Inside a turning globe, a fixed lamp needs a support that is also the globe's lower pivot. Distances are below the globe's centre.

1. The arm's boss has its face at 109 mm and a slot 6.3 mm wide, open to the back, down to 114.8 mm. A 2.9 mm tapping screw comes up from below and ends at 103 mm.
2. A loose brass collar, 2.5 mm thick with an 8.4 mm bore, must be clamped on that face.
3. A turning bush with an 11.1 mm bore runs from 104 to 96 mm on a washer, 11 x 15 x 1 mm. Both are fitted from above.
4. The lamp board is 16 x 66 x 1.6 mm, with its lower edge at 52 mm. It has a hole for a 2.2 mm screw at 38 mm and a 2.1 mm hole at 48 mm.
5. Two 1.1 mm wires leave through the boss, 3.5 mm behind the axis.
6. Loads: 92 N along the axis, 20 N across.

Yearly need: 50,000.

Pivot, bracket and wire duct become one ABS moulding, parted along its length. The post is 10.8 mm thick, which gives the bush 0.3 mm of play.

A shoulder, 15 mm across and 1.5 mm thick, carries the washer and presses the collar onto the boss. The spigot through the collar stops 0.3 mm short of the boss, so the screw clamps the collar and not the spigot. Under 92 N the washer's ring of 82 mm² sees 1.1 MPa.

A 6 mm square key fits the boss's slot and keeps the post from turning. The screw cuts into a 2.3 mm pilot. Behind it, a passage of 3.2 x 1.8 mm takes both wires side by side into a channel, open to the back, with a 2 mm wall.

Above 52.3 mm the back half is cut away to seat the board. One screw in a 1.75 mm pilot holds it, and a chamfered 1.9 mm peg stops it from turning. Nothing here is wider than the post, so washer and bush slide on first.

The model, in CadQuery:

```python
"""Lamp post. Keyed and screwed to the lower boss. Its shoulder clamps the collar, carries the bush and backs the screw as it is driven"""

from math import radians, tan
import cadquery as cq

wall = 2
play = 0.3
north_boss_z = 112
south_boss_z = -109
wire_y = 3.5
collar_t = 2.5
collar_bore = 8.4
washer_d = 15
collar_top = south_boss_z + collar_t
key_w, key_z, key_gap = 6, 114.5, 0.3  # the square key reaches down into the boss, to key_z below the globe's centre
post_d, post_top, shoulder_t, channel_z = 10.8, -32, 1.5, -100.5
led_screw_z = -38
led_tail = 14
led_peg_y = -10
led_peg_d = 1.9
led_peg_h = 2.4
pilot_d = 2.3
lead_in_d = 2.9
small_d = 2.2
small_pilot_d = 1.75


def slope(length, angle=1):
    return length * tan(radians(angle))


def rounded_rect(width, height, radius):
    return cq.Sketch().rect(width, height).vertices().fillet(radius)


def led_boss(radius, z):
    height = trough + 0.5
    return cq.Solid.makeCone(
        radius, radius + slope(height), height, pnt=cq.Vector(0, 0, z), dir=cq.Vector(0, -1, 0)
    )


step_z, spigot_z, trough = led_screw_z - led_tail - play, south_boss_z + key_gap, post_d / 2 - wall

shoulder = cq.Workplane("XY", origin=(0, 0, collar_top)).circle(washer_d / 2).extrude(shoulder_t)
spigot = cq.Workplane("XY", origin=(0, 0, spigot_z)).circle(collar_bore / 2 - 0.1).extrude(collar_top - spigot_z)
key = (
    cq.Workplane("XY", origin=(0, 0, -key_z))
    .placeSketch(rounded_rect(key_w, key_w, 0.6))
    .extrude(spigot_z + key_z)
)
post = (
    cq.Workplane("XY", origin=(0, 0, collar_top))
    .circle(post_d / 2)
    .extrude(post_top - collar_top)
    .union(shoulder)
    .union(spigot)
    .union(key)
)

# Wire channel, open to the back
channel = (
    cq.Workplane(cq.Plane(origin=(0, 0, channel_z), xDir=(1, 0, 0), normal=(0, slope(1), 1)))
    .moveTo(-trough, 0)
    .threePointArc((0, -trough), (trough, 0))
    .lineTo(trough + slope(post_d), post_d)
    .lineTo(-trough - slope(post_d), post_d)
    .close()
    .val()
)
post = post.cut(cq.Solid.extrudeLinear(channel, [], cq.Vector(0, 0, -channel_z)))

# Seat for the LED board, with a boss for its screw and one for its peg
seat = cq.Workplane("XY", origin=(0, 0, step_z)).box(
    post_d, post_d, post_top - step_z, centered=(True, False, False)
)
screw_boss = led_boss(small_d + 0.2, led_screw_z)
peg_boss = led_boss(led_peg_d / 2 + 0.5, led_screw_z + led_peg_y)
peg = (
    cq.Workplane("XY", origin=(0, 0, led_screw_z + led_peg_y))
    .polyline(
        [
            (0, 0),
            (led_peg_d / 2, 0),
            (led_peg_d / 2 - slope(led_peg_h - 0.4), led_peg_h - 0.4),
            (led_peg_d / 2 - slope(led_peg_h) - 0.4, led_peg_h),
            (0, led_peg_h),
        ]
    )
    .close()
    .revolve(360, (0, 0, 0), (0, 1, 0))
)
led_pilot = (
    cq.Workplane("XZ", origin=(0, 0, led_screw_z))
    .circle(small_pilot_d / 2)
    .extrude(post_d, both=True)
)
post = post.cut(seat).union(screw_boss).union(peg_boss).union(peg).cut(led_pilot)

# Screw pilot with its lead-in, and wire passage through the foot
lead_in = cq.Workplane("XY", origin=(0, 0, -key_z)).circle(lead_in_d / 2).extrude(key_z - north_boss_z)
pilot = cq.Solid.makeCone(
    pilot_d / 2 + 0.07,
    pilot_d / 2 - 0.07,
    key_z + channel_z + 0.5,
    pnt=cq.Vector(0, 0, -key_z),
    dir=cq.Vector(0, 0, 1),
)
passage = (
    cq.Workplane("XY", origin=(0, wire_y + 0.1, -key_z))
    .placeSketch(rounded_rect(3.2, 1.8, 0.6))
    .extrude(key_z + channel_z + 0.5, taper=0.6)
)
post = post.cut(lead_in).cut(pilot).cut(passage)

result = post
```
